An infrared distance sensor looks sideways through the bumper of a cleaning robot to follow walls. Design the window that covers it.

Measure from the robot's centre on the floor; the front is −y, and the window is on the −x side. The bumper's wall is 2.5 thick, with an outside radius of 174 at z 24, and leans inward by 1° as it rises. Its opening runs from y −50 to −12 and from z 32 to 62, with corners of radius 4. Behind the wall a screw boss of the bumper, 4.8 in diameter, rises to the opening's lower edge at x −166.3, y −29.3. The sensor's two lenses, 5 in diameter, are at y −34 and −24, z 47, with their faces at x −163.3. The bumper moves 3 mm rearward and 1.2 sideways, and nothing may touch them.

The outside must be flush, since furniture scrapes along it, and knocks must not push the window in or out. Indoor use, wiped with a damp cloth. Quantity: 300,000 a year.

Infrared has to pass and knocks have to be survived, so the window is polycarbonate in a black grade that transmits infrared. Polycarbonate is tough but scratches easily: furniture will dull the face, and scratches scatter some of the infrared. The sensor still has to be tried through a well-scuffed window; if it loses the wall, the face needs a hard coat. It is moulded, with its face curved and leaning like the wall around it.

The pane is as thick as the wall, 2.5 mm, and 0.1 mm smaller than the opening all round, so it sits flush without a step for furniture to catch. A flange 1.2 mm thick laps 2.5 mm behind the wall at both sides and along the top, but not along the bottom, where the screw boss is in the way. The flange takes the adhesive and keeps the pane from coming out through the opening.

The flange reaches only 1.5 mm in behind the pane, so both lenses look through a single plain thickness. At rest the pane's back is at least 3.8 mm from the lens faces. The tool opens sideways and parts on the curved back, which keeps the parting line off the visible face.

The model, in OpenSCAD:

```openscad
// Side window.

$fn = 96;

SHELL = 2.5;  // wall of the chassis and the skin
THIN = 1.6;  // how far the flange reaches in from the opening's edge
DRAFT = 1;
BELLY = 11;
HEIGHT = 97;
SKIN_R = 174;  // at the top of the bumper rim; the wall leans in by DRAFT
RIM_TOP = 24;
SIDE_WINDOW_Y = [-50, -12];
SIDE_WINDOW_Z = [32, 62];
SIDE_WINDOW_CORNER = 4;
LEDGE = 2.5;  // glue flanges behind the wall
LEDGE_T = 1.2;

function lean(height, draft = DRAFT) = height * tan(draft);

function skin_r(z, inset = 0) = SKIN_R - inset - lean(z - RIM_TOP);

module rect(x0, x1, y0, y1, r = 0) {
    translate([x0 + r, y0 + r])
        offset(r = r)
            square([x1 - x0 - 2 * r, y1 - y0 - 2 * r]);
}

module skin(inset, z0 = BELLY, z1 = HEIGHT) {
    translate([0, 0, z0])
        cylinder(h = z1 - z0, r1 = skin_r(z0, inset), r2 = skin_r(z1, inset), $fn = 720);
}

module side_window_outline(grow = 0) {
    rect(SIDE_WINDOW_Y[0] - grow, SIDE_WINDOW_Y[1] + grow,
         SIDE_WINDOW_Z[0] - grow, SIDE_WINDOW_Z[1] + grow,
         SIDE_WINDOW_CORNER + grow);
}

// Sketches in y and z, filled from inside the chassis out to the skin at this inset
module side_fill(inset) {
    intersection() {
        skin(inset);
        rotate([90, 0, 90])
            translate([0, 0, -200])
                linear_extrude(height = 100)
                    children();
    }
}

y0 = SIDE_WINDOW_Y[0];
y1 = SIDE_WINDOW_Y[1];
z0 = SIDE_WINDOW_Z[0];
z1 = SIDE_WINDOW_Z[1];

difference() {
    union() {
        // pane
        side_fill(0)
            side_window_outline(-0.1);
        // ledge
        side_fill(SHELL)
            rect(y0 - LEDGE, y1 + LEDGE, z0 + SIDE_WINDOW_CORNER, z1 + LEDGE, LEDGE);
    }
    // back of the ledge
    skin(SHELL + LEDGE_T);
    // back of the pane, inside the ledge and below it
    side_fill(SHELL) {
        rect(y0 + THIN, y1 - THIN, z0, z1 - THIN, LEDGE);
        rect(y0, y1, z0, z0 + SIDE_WINDOW_CORNER);
    }
}
```
